A delivery robot keeps its motors and circuit boards in a channel folded from 2.28 mm aluminium 5052, and this piece must close the channel's front end watertight. Measured from the middle of the channel's underside, the channel is 216 mm wide and 101 mm high, with 4.6 mm outer radii at the bottom and lips that turn outward at the top; a plastic nose is held by two M5 screws 97 mm to each side and 60.5 mm up, and covers the height from 24 to 97 mm. The box warms and cools outdoors, so two bought stick-on membranes, 24 × 11 mm, must let it breathe; 250 are needed a year.

The plate has to become one piece with the channel, so I cut it from the same 2.28 mm 5052 sheet and weld it all round. It is flat, and the laser does all its shaping.

The outline follows the channel: 216 mm wide, rounded 4.6 mm at the lower corners, and flared to 224 mm at the top to cover the bends where the lips begin.

The nose's screws need threads that 2.28 mm of aluminium can't give. Two 6.4 mm holes take self-clinching M5 nuts, 194 mm apart. These nuts are open right through, so the plate alone isn't watertight there: with dry screws, water behind the nose could creep in along the threads. I therefore have both screws fitted with neutral-cure silicone sealant on their threads, all round and over the length that the nut grips. It lets the screws out again, and must be cleaned off and renewed whenever the nose comes off. The usual anaerobic thread sealants are ruled out, as they can crack the plastic nose.

For breathing there are two slots of 16 × 3 mm, 27 mm to each side. A 24 × 11 mm membrane then keeps a 4 mm glued border all round. The slots sit 12 mm up, below the nose's edge, so they open to free air in the shelter of its overhang.

CAD program (OpenSCAD, mm):

```openscad
// Front plate, drawn lying flat: x runs across the channel, y up from the ground, z out toward the nose.
//
// The channel's underside is at y = 84, so heights in the brief are 84 less than y here.

$fn = 96;

THICK = 2.28;
CLINCH_HOLE = 6.4;  // M5 self-clinching nuts: hole
TRAY_X = 108;
BELLY_Z = 84;
DECK_Z = 186;
DECK_GASKET = 1;
TRAY_TOP = DECK_Z - DECK_GASKET;
BREATHERS = [[-27, 96], [27, 96]];
BREATHER = [16, 3];
BREATHER_R = 1.2;
NOSE_Z = 144.5;
NOSE_SCREW_X = 97;
eps = 0.01;

module rounded_rect(size, r) {
    offset(r = r)
        square([size[0] - 2 * r, size[1] - 2 * r], center = true);
}

module end_plate_outline() {
    r = 2 * THICK;

    // body, rounded at the two bottom corners
    hull() {
        for (side = [-1, 1])
            translate([side * (TRAY_X - r), BELLY_Z + r])
                circle(r);
        translate([-TRAY_X, BELLY_Z + r])
            square([2 * TRAY_X, TRAY_TOP - BELLY_Z - r]);
    }

    // top edge, flared out to both sides
    polygon([
        [-TRAY_X, TRAY_TOP - 5],
        [TRAY_X, TRAY_TOP - 5],
        [TRAY_X + 4, TRAY_TOP - THICK],
        [TRAY_X + 4, TRAY_TOP],
        [-TRAY_X - 4, TRAY_TOP],
        [-TRAY_X - 4, TRAY_TOP - THICK]
    ]);
}

module end_plate() {
    difference() {
        linear_extrude(THICK)
            end_plate_outline();

        // the nuts are open right through: silicone sealant on the screws' threads keeps water out
        for (x = [-NOSE_SCREW_X, NOSE_SCREW_X])
            translate([x, NOSE_Z, -eps])
                cylinder(d = CLINCH_HOLE, h = THICK + 2 * eps);
    }
}

difference() {
    end_plate();

    for (spot = BREATHERS)
        translate([spot[0], spot[1], -eps])
            linear_extrude(THICK + 2 * eps)
                rounded_rect(BREATHER, BREATHER_R);
}
```
